Staff remove a robot's forearm support by hand for cleaning. It hangs on a horizontal bar, 16 across, that slides into an upright post; this part locks the bar there. 60 a year.

Heights above the bar's axis:
- The bar has a hole from above, 6 across with a coned mouth and its floor at -1.
- The post has one hole down its centre: M8 thread from its top at +63 to +45, then 6.8 clear to +20, then reamed 6 down to the bar.
- A bought thumb lever with an 8 mm bore sits from +65 upward, cross-drilled 3 mm at +69.
- It must pull a slightly misplaced bar into line, leave no rattle, and hold 200 N along the bar.
- Turned back far enough to free the bar, it must still be held in the post.

Reach is the difficulty: the lever is above the post and the bar some 60 mm below. I make one long screw, 74 mm overall, with three jobs along its length.

At the bottom is a plain dog of 5.96 mm, guided in the reamed hole. Its tip tapers over 2 mm, so it finds the bar's hole and draws it into line, then presses on the floor and takes up the rattle. With 200 N across its 27.9 mm² it sees 7 MPa. Above it a 6.4 mm neck passes the clearance bore, and then comes the M8 thread.

Freeing the bar takes 9 mm of lift, a little over seven turns. Of the 14 mm of engaged thread, 5 mm then still hold the screw in the post. The lever is fixed by a 3 mm cross pin.

I turn it from 42CrMo4, sold hardened and tempered, so the tip wears well without heat treatment. Being slender, it is turned in three lengths, with the bar drawn out between them.

The model, in build123d:

```python
"""Lock screw. Its coned dog draws the bar into line, keeps it from sliding out, and presses it down in the post; eight turns free it.
Drawn at its height above the floor: the bar's axis lies at z = 658."""

import math
from build123d import *

WRIST_TOP = 721
BAR_D = 16
BAR_Z = 658
DOG_D = 6
DOG_L = 24
DOG_DEPTH = 9
DOG_CONE = 1.2
LOCK_THREAD = 14
LEVER_PIN_D = 3
DOWN = (Align.CENTER, Align.CENTER, Align.MAX)


def turns(corners, closed):
    """Each corner with its radius, the ways in and out, and the angle that the line turns to the left there."""
    points = [Vector(c[0], c[1]) for c in corners]
    for k, p in enumerate(points):
        into, out = (p - points[k - 1]).normalized(), (points[(k + 1) % len(points)] - p).normalized()
        if not closed:
            into, out = (out if k == 0 else into), (into if k == len(points) - 1 else out)
        yield p, (corners[k][2] if len(corners[k]) > 2 else 0), into, out, math.atan2(into.cross(out).Z, into.dot(out))


def path(corners, closed=False):
    """Lines and arcs through corners (x, y) or (x, y, radius)."""
    edges, ends = [], []
    for p, r, into, out, angle in turns(corners, closed):
        back = r * math.tan(abs(angle) / 2)
        ends.append((p - into * back, p + out * back))
        if back > 1e-6:
            edges.append(Edge.make_tangent_arc(ends[-1][0], into, ends[-1][1]))
    pairs = zip(ends, ends[1:] + ends[:closed])
    return edges + [Edge.make_line(a[1], b[0]) for a, b in pairs if (a[1] - b[0]).length > 1e-6]


def outline(corners):
    face = Face(Wire.combine(path(corners, True))[0])
    return face if face.normal_at().Z > 0 else -face


def spots(plane, points):
    flip = -1 if plane.z_dir.Z < -0.999 else 1
    return [plane.location * Pos(p[0], flip * p[1]) for p in points]


def holes(plane, points, d, depth):
    with Locations(*spots(plane, points)):
        Cylinder(d / 2, depth, align=DOWN, mode=Mode.SUBTRACT)


def turned(corners, mode=Mode.ADD):
    """Revolves a half section (radius, z) about z."""
    revolve(Plane.XZ * outline(corners), Axis.Z, mode=mode)


DOG_Z, LEVER_Z = BAR_Z + BAR_D / 2 - DOG_DEPTH, WRIST_TOP + 2

dog, start, top = DOG_D / 2 - 0.02, WRIST_TOP - LOCK_THREAD, LEVER_Z + 8
with BuildPart() as lock:
    turned([(0, DOG_Z), (dog - DOG_CONE, DOG_Z), (dog, DOG_Z + 2), (dog, DOG_Z + DOG_L), (3.2, DOG_Z + DOG_L + 0.4), (3.2, start - 0.8), (4, start), (4, top - 0.5), (3.5, top), (0, top)])
    holes(Plane.XZ.offset(4), [(0, LEVER_Z + 4)], LEVER_PIN_D, 8)

result = lock.part
```
